One of these stands at each end of a TV stand's case, holds the top 306 mm above the bottom and carries a door on two hinges; a child on the open door loads each hinge with about 550 N, and 20,000 panels are needed a year. Measured from mid-depth of the 437 mm deep case, positive to the rear, and from mid-height, cam bolts come from above and below on an axis 7.5 mm from the inner face, at −134.5, −6.5 and 121.5, for 15 mm cams 34 mm from the edges, and 6 mm dowels stand 22 mm into the panel at −166.5 and 153.5. The 3 mm back enters the inner face by 5.5 mm at 207, and 2 mm hinge plates with 4x16 screws sit at −181.5, their screws 32 mm apart about heights of ±100.

Everything but the bolts and dowels meets the inner face, so the outer face stays plain. The panel is 18 mm MDF, sawn to 437 x 306 mm. The router bores the face and cuts the groove; a jig bores the two edges.

The thickness follows from the holes: cam pockets 12 mm deep leave 6 mm, and hinge screw pilots 15 mm deep leave 3 mm. With the door open, the hinge load runs along the panel and puts the screws in shear, about 275 N each; as it acts off the panel's face, it also pulls on them, which has to be tested.

The groove is 4 mm wide and 6 mm deep, so the back slides in with play, and it runs the full height so that the back can enter from the edge. All holes are symmetric about mid-height. The same panel therefore serves the other end when turned upside down.

The model, in CadQuery:

```python
"""End panel, lying flat: inner face up at z = 0, x to the rear from mid-depth, y along the height from mid-height."""

import cadquery as cq

DEPTH = 457
CASE_H = 350
DECK_T = 22
SIDE_T = 18
BACK_T = 3
BACK_INSET = 10
GROOVE_W, GROOVE_DEPTH = 4, 6
DOOR_T, DOOR_GAP = 18, 2
CAM_D, CAM_DEPTH, CAM_AXIS, CAM_EDGE, CAM_BORE, CAM_ROW = 15, 12, 7.5, 34, 8, (-128, 0, 128)
CASE_DOWEL_D, DOWEL_L, DOWEL_IN_DECK, DOWEL_ROW = 6, 30, 8, (-160, 160)
HOLE_SPARE = 1  # depth under a dowel or screw
SYSTEM_PITCH = 32
FITTING_SCREW_L, FITTING_SCREW_PILOT = 16, 2.8
HINGE_Z = 100
PLATE_T = 2
ARM_SCREW_Y = 37
CASE_D = DEPTH - DOOR_T - DOOR_GAP
INNER_H = CASE_H - 2 * DECK_T
BACK_Y = CASE_D / 2 - BACK_INSET - BACK_T / 2
INNER_D = CASE_D - BACK_INSET - BACK_T
INNER_Y = (INNER_D - CASE_D) / 2
BOTH = (-1, 1)

# board with the groove for the back
end = (
    cq.Workplane("XY", origin=(0, 0, -SIDE_T))
    .box(CASE_D, INNER_H, SIDE_T, centered=(True, True, False))
    .cut(
        cq.Workplane("XY", origin=(BACK_Y, 0, -GROOVE_DEPTH))
        .box(GROOVE_W, INNER_H, GROOVE_DEPTH, centered=(True, True, False))
    )
)

# cam pockets and hinge screw pilots
cam_pockets = [(INNER_Y + x, edge * (INNER_H / 2 - CAM_EDGE)) for edge in BOTH for x in CAM_ROW]
arm_screws = [
    (ARM_SCREW_Y - CASE_D / 2, s * HINGE_Z + t * SYSTEM_PITCH / 2) for s in BOTH for t in BOTH
]
end = (
    end.copyWorkplane(cq.Workplane("XY"))
    .pushPoints(cam_pockets)
    .hole(CAM_D, CAM_DEPTH)
    .pushPoints(arm_screws)
    .hole(FITTING_SCREW_PILOT, FITTING_SCREW_L - PLATE_T + HOLE_SPARE)
)

# cam bolt bores and dowel holes in both edges
for edge in BOTH:
    edge_plane = cq.Plane(
        origin=(INNER_Y, edge * INNER_H / 2, -CAM_AXIS), xDir=(1, 0, 0), normal=(0, edge, 0)
    )
    end = (
        end.copyWorkplane(cq.Workplane(edge_plane))
        .pushPoints([(x, 0) for x in CAM_ROW])
        .hole(CAM_BORE, CAM_EDGE)
        .pushPoints([(x, 0) for x in DOWEL_ROW])
        .hole(CASE_DOWEL_D, DOWEL_L - DOWEL_IN_DECK + HOLE_SPARE)
    )

result = end
```
